The mains compartment of a small bench centrifuge needs a rigid bottom that won't feed a fire. Below it lies a soft rubber base that can't carry screw load. Datum: bench plane on the spindle axis, y rearward.

- Case inside: egg-shaped, 139 mm wide at z = 17, y = -97 to 73.6. The rubber's top is at z = 17.
- Case posts end at z = 26.1, at (±45, 47), (±43, -59) and (0, 65.5). The first four take 2.9 mm screws from below, with 9 mm washers at z = 9, through 6.8 mm holes in the rubber. The fifth is for this part alone.
- A rubber pocket at y = -48.5 rises to z = 19.2; it is 78 × 34 at z = 17 and 29 wide on top.
- The motor and its leads need a 50 mm opening on the axis.
- Rear wall cut-outs, 22 and 19.4 wide at x = -22.5 and 22.5, must be closed up to z = 21.5.

20,000 a year.

It closes a mains room, so I use flame-retardant ABS, injection moulded, as a 2 mm plate with 0.2 mm play to the case wall.

Screws clamped on rubber would creep loose. Four sleeves therefore run from z = 9 up to the posts at 26.1 and carry the pull from washer to post in rigid plastic. They are 6.8 mm across, with walls of about 1.6 mm, and their bores taper so that the core pins draw out.

The plate rises over the rubber pocket as a hood about 2 mm thick, with 0.1 mm play. Two tongues, 2.2 mm thick, stand up in the rear wall and form the fourth side of the cut-outs, which rubber would not hold firmly.

The fifth screw sits in a 6.6 mm recess, clear of the rubber, so the floor stays in place when the base is taken off.

The model, in build123d:

```python
"""Floor. The rigid, flame-retardant bottom of the mains room; its tongues are the fourth side of the cut-outs for inlet and switch"""

from math import radians, tan
from build123d import *

UP = (Align.CENTER, Align.CENTER, Align.MIN)
DRAFT = tan(radians(1))
EGG = [(0.52, 0.062), (0.725, 0.14), (0.885, 0.245), (1, 0.48), (0.95, 0.66), (0.77, 0.825), (0.49, 0.94)]
BAND, BAND_STEP = (0.485, 0.053), 1.2  # the raised band up the front
WALL, RIM_Z, DECK_Z, BACK_Y = 2.2, 6, 54.5, 66
SKIRT_ROWS = ((RIM_Z, 72.5, -102, 101), (DECK_Z, 68.5, -91.5, 88))
PORCH_HALF, PORCH_Y = 41, 75.2  # the rear step that carries hinge, inlet and switch
PORT_Z, PORT_H = 28, 13
PORTS = (INLET_X, INLET_W), (ROCKER_X, ROCKER_W) = (-22.5, 22), (22.5, 19.4)
CASE_SCREWS = [(s * x, y) for x, y in ((45, 47), (43, -59)) for s in (1, -1)]
FLOOR_T = 2
FLOOR_SCREW = (0, 65.5)
TILT = 40
STRIP_L = 73
STRIP_T = 3
STRIP_FLOOR = 12.5
DOME_H = 10
DOME_Z = 4.5
STRIP_Z = DOME_Z - DOME_H
BASE_TOP = 17
WELL_R = 25
FLOOR_TOP = BASE_TOP + FLOOR_T
SLEEVE_D, SCREW_SEAT_Z = 6.8, 9  # the floor's sleeves carry the screws' pull through the rubber
STORE_Y, STORE_Z, STORE_WALL = -48.5, 8.7, 2
STORE_TOP = STORE_Z - STRIP_Z + STRIP_T
BOARD_Z, BOARD_T = 24.5, 1.6
BOARD_TOP = BOARD_Z + BOARD_T


def egg(z, half, front, tail, step=BAND_STEP):
    """The case's plan at one height, with the band standing out of its front."""
    length, step = tail - front, step * half / 70
    side = [(u * half, front + v * length) for u, v in EGG]
    x, y = BAND[0] * half + step / 2, front + BAND[1] * length - step
    with BuildSketch(Plane.XY.offset(z)) as plan:
        with BuildLine():
            Spline(*side, (0, tail), *[(-u, v) for u, v in side[::-1]])
            Line(side[0], (x, y))
            ThreePointArc((x, y), (0, front), (-x, y))
            Line((-x, y), (-side[0][0], side[0][1]))
        make_face()
    return plan.sketch


def tapered(rows, inset, z0, z1, step=BAND_STEP):
    """The straight-sided body through two rows, from z0 to z1."""
    low, high = rows
    ends = [[a + (b - a) * (z - low[0]) / (high[0] - low[0]) for a, b in zip(low, high)] for z in (z0, z1)]
    with BuildPart() as body:
        loft([egg(z, half - inset, front + inset, tail - inset, step) for z, half, front, tail in ends], ruled=True)
    return body.part


def across(points, width, x=0):
    """A (y, z) outline drawn out along x."""
    with BuildPart() as prism:
        with BuildSketch(Plane.YZ.offset(x - width / 2)):
            Polygon(*points, align=None)
        extrude(amount=width, dir=(1, 0, 0))
    return prism.part


def turned(points):
    """An (r, z) outline revolved about z."""
    with BuildPart() as ring:
        with BuildSketch(Plane.XZ):
            Polygon(*points, align=None)
        revolve()
    return ring.part


def skirt_form(inset, z0, z1):
    """The egg, cut square at the back, with the porch behind it."""
    back = lambda y, z: y - inset + (DECK_Z - z) * DRAFT
    with BuildPart() as form:
        add(tapered(SKIRT_ROWS, inset, z0, z1))
        split(bisect_by=Plane((0, back(BACK_Y, z0), z0), z_dir=(0, -1, -DRAFT)))
        fillet([e for e in form.faces().sort_by(Axis.Y)[-1].edges() if abs(e.center().X) > 30], 6 - inset)
        for z in (z0, z1):
            with BuildSketch(Plane.XY.offset(z)):
                with Locations((0, back(PORCH_Y, z))):
                    RectangleRounded(2 * back(PORCH_HALF, z), 20, max(3 - inset, 0.6), align=(Align.CENTER, Align.MAX))
        loft(ruled=True)
    return form.part


def store_pocket(wall, z0):
    """The stowed strip rotor's room from z0 up, grown by a wall."""
    top = STORE_TOP + wall
    half = [(STRIP_FLOOR + 1.3 + wall / 3 + (top - z) / tan(radians(TILT)), z) for z in (z0, top)]
    return across([(STORE_Y + s * y, z) for s in (1, -1) for y, z in half[::s]], STRIP_L + 1 + 2 * wall)


r, back = SLEEVE_D / 2, PORCH_Y + (DECK_Z - BASE_TOP) * DRAFT
plan = skirt_form(WALL + 0.2, BASE_TOP, FLOOR_TOP).faces().sort_by(Axis.Z)[-1]
with BuildPart() as floor:
    extrude(plan, amount=-FLOOR_T)
    add(store_pocket(STORE_WALL + FLOOR_T, BASE_TOP))
    add(store_pocket(STORE_WALL + 0.1, BASE_TOP), mode=Mode.SUBTRACT)
    Hole(WELL_R)
    with BuildSketch(Plane((0, back, BASE_TOP))):
        for x, width in PORTS:
            with Locations((x, 0)):
                Rectangle(width + 0.1, WALL, align=(Align.CENTER, Align.MAX))
    extrude(amount=PORT_Z - PORT_H / 2 - BASE_TOP, taper=1)
    with Locations(*[(x, back - WALL, BASE_TOP) for x, _ in PORTS]):
        Box(ROCKER_W - 0.2, 2, FLOOR_T, align=UP)
    with Locations(*CASE_SCREWS):
        add(turned([(0, SCREW_SEAT_Z), (r - 0.1, SCREW_SEAT_Z), (r, BASE_TOP), (r - 0.15, BOARD_TOP), (0, BOARD_TOP)]))
        add(turned([(0, SCREW_SEAT_Z), (1.75, SCREW_SEAT_Z), (1.55, BOARD_TOP), (0, BOARD_TOP)]), mode=Mode.SUBTRACT)
    with Locations(FLOOR_SCREW):
        add(turned([(0, BASE_TOP), (4.9, BASE_TOP), (4.7, BOARD_TOP), (0, BOARD_TOP)]))
        add(turned([(0, BASE_TOP), (3.3, BASE_TOP), (3.1, BOARD_Z), (1.6, BOARD_Z), (1.6, BOARD_TOP), (0, BOARD_TOP)]), mode=Mode.SUBTRACT)

result = floor.part
```
